Guests take hot plates from this tray while it rests, unfastened, on a 3 mm rubber mat of 340 x 228 mm on a serving robot, and staff lift it off for washing. One of its two places lies between upright walls 384 mm apart on a support 252 mm deep, open in front; it may carry up to 7.5 kg, must keep spilled soup off the robot, and needs at least 300 x 200 mm of flat area. The robot brakes gently, and 400 trays are needed a year.

Hot plates and daily washing decide the material: polypropylene stands both, where ABS would soften sooner. The mat supports nearly the whole base, so 2 mm is enough even with 7.5 kg.

At 400 a year the tray is formed from sheet in a hollow tool and routed round its edge. The sides slope at 45 degrees, so it leaves the tool easily, and washed trays nest in each other. Bends have a 3 mm inside radius, which leaves no sharp corner for food.

The outline is 382 x 272 mm, with 1 mm free at each wall. In depth it stands 10 mm beyond the support in front, where fingers get under the 7 mm rim. A height of 15 mm holds back a spill and still lets a plate slide out. The flat inside measures about 338 x 228 mm.

The part in CadQuery (millimetres):

```python
"""Tray."""

import math
import cadquery as cq

TRAY_W, TRAY_D, TRAY_H, TRAY_CORNER, TRAY_RIM, TRAY_SLOPE, TRAY_T, TRAY_BEND = 382, 272, 15, 34, 7, 13, 2, 3


def tray_dish(inset=0.0):
    """All that lies above the tray's underside, less an inset."""
    rise = TRAY_H - TRAY_T
    shift = inset * math.tan(math.atan2(rise, TRAY_SLOPE) / 2)
    edge = TRAY_RIM + shift
    top = rise + inset
    outline = (
        cq.Sketch()
        .rect(TRAY_W - 2 * edge, TRAY_D - 2 * edge)
        .vertices()
        .fillet(TRAY_CORNER - edge)
    )
    above = cq.Workplane("XY", origin=(0, 0, top)).box(
        2 * TRAY_W, 2 * TRAY_D, 10, centered=(True, True, False)
    )
    mouth = cq.selectors.BoxSelector(
        (-TRAY_W / 2, -TRAY_D / 2, top - 1),
        (TRAY_W / 2, TRAY_D / 2, top + 1),
        boundingbox=True,
    )
    return (
        cq.Workplane("XY", origin=(0, 0, top))
        .placeSketch(outline)
        .extrude(-rise, taper=math.degrees(math.atan2(TRAY_SLOPE, rise)))
        .faces("<Z")
        .edges()
        .fillet(TRAY_BEND + TRAY_T - inset)
        .union(above)
        .edges(mouth)
        .fillet(TRAY_BEND + inset)
    )


tray = (
    cq.Workplane("XY")
    .box(TRAY_W, TRAY_D, TRAY_H + 1, centered=(True, True, False))
    .edges("|Z")
    .fillet(TRAY_CORNER)
    .intersect(tray_dish())
    .cut(tray_dish(TRAY_T))
)

result = tray
```
